A brass bulkhead fitting is held in a panel by this part, tightened to 8 Nm with an 11/16 inch spanner.

The fitting's shoulder is the datum. Its shank, threaded 1/2-20 UNF outside, stands 21.8 mm beyond the shoulder; full thread begins at 4.15 mm and ends at 20.95 mm. The panel has a 13 mm hole and is 3 to 12 mm thick. Fitters work by feel behind the panel, so the part should go on either way round. The air holds oil mist and some condensate. Plan for 20,000 a year.

At 8 Nm the pull on the shank is about 8/(0.2 × 0.0127) = 3,150 N, which is modest for brass. I use C360, like metal on like metal in damp air, and it cuts freely. The nut is drilled, tapped, chamfered and parted from 17.46 mm hexagon bar in one set-up, which keeps thread and face square.

It is 4.8 mm thick, or 3.8 pitches. The thinnest panel is the worst case: the shank's full thread starts 1.15 mm inside the nut, which leaves 2.6 turns and about 50 MPa in shear. On a 12 mm panel the nut ends 4.15 mm short of the last full thread.

Both faces are alike, with a 30° outer chamfer and a 0.3 mm countersink, so it starts easily either way round. Each face is 17.2 mm across and bears on the panel at about 34 MPa.

CAD program (CadQuery, mm):

```python
"""Locknut. z = 0 is the face against the panel, 3 to 12 mm from the fitting's shoulder."""

from math import radians, tan
import cadquery as cq

UNF_D = 12.7
HEX_CHAMFER = 30
FITTING_AF = 17.46
FITTING_FACE_D = 17.2
LEAD_IN = 0.3  # countersink at each end of the thread
NUT_T = 4.8
NUT_CORNER_D = 20
HEX_SLOPE = tan(radians(HEX_CHAMFER))
NUT_SIDE = [(FITTING_FACE_D / 2, 0), (NUT_CORNER_D / 2, (NUT_CORNER_D - FITTING_FACE_D) / 2 * HEX_SLOPE)]

half = [(UNF_D / 2, LEAD_IN), (UNF_D / 2 + LEAD_IN, 0), *NUT_SIDE]
hexagon = cq.Workplane("XY").polygon(6, FITTING_AF, circumscribed=True).extrude(NUT_T)
nut = (
    cq.Workplane("XZ")
    .polyline(half + [(r, NUT_T - z) for r, z in reversed(half)])
    .close()
    .revolve(360, (0, 0, 0), (0, 1, 0))
    .intersect(hexagon)
    .rotate((0, 0, 0), (0, 0, 1), 30)
)

result = nut
```
